This cover closes the electronics hatch on the foredeck of an orange rescue boat, where swimmers lean and crews kneel.
- Lies on a foam gasket 288 mm wide in the middle, 252 at the ends and 156 long, with 10 mm corners, in a recess 0.5 mm larger all round at its floor, with its top 0.8 mm above the foredeck.
- Held by M4 countersunk screws, heads 9 mm across, at (±72, ±69), (±120, ±66) and (±135, 0) mm from its centre. No head may stand proud.
- A radio and a satellite receiver are stuck to its underside and must work through it.
- Bears 700 N on its middle without opening the seal.
- Years of sun and salt water; 300 a year.

The receivers rule out metal, and the sun rules out plain ABS. ASA sheet passes radio and keeps its colour outdoors. A flat plate at 300 a year needs no mould: it is cut from sheet, its top edge is rounded with a router, and it is drilled and countersunk in a jig.

It is 8 mm thick. Taking a strip as wide as the 138 mm between the screw rows, 700 N on the middle gives 700 x 138 / 4 / (138 x 8² / 6) = 16 MPa, well under ASA's yield of some 40 MPa. The thickness also keeps the edge straight over the 144 mm between the middle screws, where the gasket would open first; that is to be tried with water.

The outline matches the gasket, so the foam is pressed over its full width. Ten 4.5 mm holes are countersunk at 90° to 9 mm, which sinks the heads flush.

The top stands 0.8 mm above the foredeck, where a square edge would scrape bare arms and knees. So the edge is rounded to a radius of 2 mm all round: the round starts 1.2 mm below the foredeck, and ends 2.5 mm short of the nearest screw heads.

CAD program (CadQuery, mm):

```python
"""Hatch cover."""

import cadquery as cq

SIDES = (-1, 1)  # port, starboard
HATCH_W, HATCH_END_W, HATCH_L, HATCH_CORNER = 288, 252, 156, 10
HATCH_T = 8
HATCH_ROUND = 2  # the top edge stands above the foredeck, where people lean and kneel
HATCH_SCREWS = [(sx * x, sy * y) for x, y in ((72, 69), (120, 66)) for sx in SIDES for sy in SIDES] + [(-135, 0), (135, 0)]
SINK_D = 9  # ISO 10642 M4 heads


def hatch_outline():
    """Straight fore and aft, bowed at each side."""
    return (
        cq.Workplane("XY")
        .moveTo(HATCH_END_W / 2, -HATCH_L / 2)
        .threePointArc((HATCH_W / 2, 0), (HATCH_END_W / 2, HATCH_L / 2))
        .lineTo(-HATCH_END_W / 2, HATCH_L / 2)
        .threePointArc((-HATCH_W / 2, 0), (-HATCH_END_W / 2, -HATCH_L / 2))
        .close()
    )


cover = (
    hatch_outline()
    .extrude(HATCH_T)
    .edges("|Z")
    .fillet(HATCH_CORNER)
    .faces(">Z")
    .edges()
    .fillet(HATCH_ROUND)
    .faces(">Z")
    .workplane(origin=(0, 0, HATCH_T))
    .pushPoints(HATCH_SCREWS)
    .cskHole(4.5, SINK_D, 90)
)

result = cover
```
